This is the body of a small servomotor: it holds the stator and joins the two end shields, whose seams lie at 0 and 129 mm, measured from the rear one. The rear shield enters with a 48.97 mm spigot, the front shield with one of 50.05 mm, each about 3 mm long. Each is held by four M3 screws at (-13.5, 25) mm from the axis, seen from the front with x to the right and y up, repeated every 90 degrees, and by one 3 mm dowel, at (-25, 13.5) at the rear and (25, -13.5) at the front. The stator stack, 50 mm in diameter, is bonded in from 51 to 111 mm and passes on its heat and 2.8 Nm of peak torque. A 48 mm brake sits behind it. Four M5 screws with 8.5 mm heads, on a 63 mm circle at 45 degrees, must pass outside the body from the rear. 600 are needed a year.

The M5 screws and their driver need a clear way along the whole length. An extruded outline gives four corner recesses at no cutting cost, so I take 6063-T6, sawn, bored and tapped. It also conducts the stator's heat well.

The body is 58 mm square. Each recess has a 4.6 mm radius about its screw, 0.35 mm clear of the head. That leaves 1.9 mm of wall at the recess and 4 mm at the flats, beside the stator.

The bore is 49 mm at the rear and opens to 50.08 mm from 51 mm on. The step stops the stack, and 0.04 mm all round is left for adhesive. Its shear at peak is only 2,800 / 25 / (π x 50 x 60) = 0.012 MPa. The M3 threads are 8.5 mm deep, and the dowel holes are reamed to 2.98 mm for a press fit.

The model, in FreeCAD:

```python
"""Housing."""

import math
import FreeCAD as App
import Part
from FreeCAD import Vector

PITCH = {2.5: 0.45, 3: 0.5, 4: 0.7, 5: 0.8}
DRILL_POINT = 140
DOWEL_D = 3
DOWEL_TIGHT = 2.98
FRAME = 58
MOTOR_PCD = 63
RECESS_R = 4.6
PAD_R = 1.2
BOLT_XY = MOTOR_PCD / 2 * math.cos(math.radians(45))
PAD = BOLT_XY - RECESS_R  # half the flat between two corner recesses
SHIELD_L = 13
HOUSING_L = 129
HOUSING_BORE = 49
TIE_XY, TIE_THREAD = (-13.5, 25), 8.5  # shield screws
REAR_DOWEL, FRONT_DOWEL, SHIELD_DOWEL_L = (-25, 13.5), (25, -13.5), 10
STATOR_D = 50
STATOR_BOND = 0.08
Y_STACK = 64


def turn_xy(point, angle):
    c, s = math.cos(math.radians(angle)), math.sin(math.radians(angle))
    return (c * point[0] - s * point[1], s * point[0] + c * point[1], *point[2:])


def around(point, count, first=0):
    return [turn_xy(point, first + k * 360 / count) for k in range(count)]


TIE_HOLES = around(TIE_XY, 4)


def rounded(corners):
    """A face from square corners (x, y, radius)."""
    plain = [Vector(x, y, 0) for x, y, radius in corners]
    arcs = []
    for k, here in enumerate(plain):
        radius = corners[k][2]
        u = (plain[k - 1] - here).normalize() * radius
        v = (plain[(k + 1) % len(plain)] - here).normalize() * radius
        middle = here + (u + v) * (1 - math.sqrt(0.5))
        arcs.append((here + u, middle, here + v))
    edges = []
    for k, (start, middle, end) in enumerate(arcs):
        edges.append(Part.Arc(start, middle, end).toShape())
        edges.append(Part.LineSegment(end, arcs[(k + 1) % len(arcs)][0]).toShape())
    return Part.Face(Part.Wire(edges))


def point_depth(d):
    return d / 2 / math.tan(math.radians(DRILL_POINT / 2))


def pilot_hole(d, depth):
    """Diameter and depth of the drilled hole under a thread."""
    return d - PITCH[d], depth + 3 * PITCH[d]


def blind_hole(d, depth, drill_d, drill_depth):
    """A tapped or reamed hole that goes down from z = 0, with the drill's end beneath it."""
    tip = point_depth(drill_d)
    hole = Part.makeCylinder(d / 2, depth, Vector(0, 0, -depth))
    drill = Part.makeCylinder(drill_d / 2, drill_depth - depth, Vector(0, 0, -drill_depth))
    point = Part.makeCone(0, drill_d / 2, tip, Vector(0, 0, -drill_depth - tip))
    return hole.multiFuse([drill, point])


def tapped(d, depth):
    return blind_hole(d, depth, *pilot_hole(d, depth))


def reamed(d, depth):
    return blind_hole(d, depth, DOWEL_D - 0.2, depth + 1)


def on_face(hole, points, z, up=True):
    """Copies of a hole in the face at z that looks to the output (up) or to the rear."""
    turn = App.Rotation(Vector(1, 0, 0), 0 if up else 180)
    return [hole.transformed(App.Placement(Vector(x, y, z), turn).toMatrix()) for x, y in points]


FRAME_CORNER = [(FRAME / 2, PAD, PAD_R), (PAD, PAD, RECESS_R), (PAD, FRAME / 2, PAD_R)]
FRAME_OUTLINE = [turn_xy(c, 90 * k) for k in range(4) for c in FRAME_CORNER]
STATOR_SEAT, STATOR_STOP = STATOR_D + STATOR_BOND, Y_STACK - SHIELD_L
BORE_CHAMFER = 0.5
SHIELD_DOWEL_DEPTH = SHIELD_DOWEL_L / 2 + 0.5

part = rounded(FRAME_OUTLINE).extrude(Vector(0, 0, HOUSING_L))
part = part.cut(Part.makeCylinder(HOUSING_BORE / 2, HOUSING_L))
part = part.cut(Part.makeCylinder(STATOR_SEAT / 2, HOUSING_L - STATOR_STOP, Vector(0, 0, STATOR_STOP)))

# the bore's rims at both ends
rims = [
    e for e in part.Edges
    if isinstance(e.Curve, Part.Circle)
    and e.Curve.Radius > HOUSING_BORE / 2 - 0.01
    and min(abs(e.CenterOfMass.z), abs(e.CenterOfMass.z - HOUSING_L)) < 0.01
]
part = part.makeChamfer(BORE_CHAMFER, rims)

holes = []
for z, up, dowel in ((0, False, REAR_DOWEL), (HOUSING_L, True, FRONT_DOWEL)):
    holes += on_face(tapped(3, TIE_THREAD), TIE_HOLES, z, up)
    holes += on_face(reamed(DOWEL_TIGHT, SHIELD_DOWEL_DEPTH), [dowel], z, up)
for hole in holes:
    part = part.cut(hole)

result = part
Part.show(result)
```
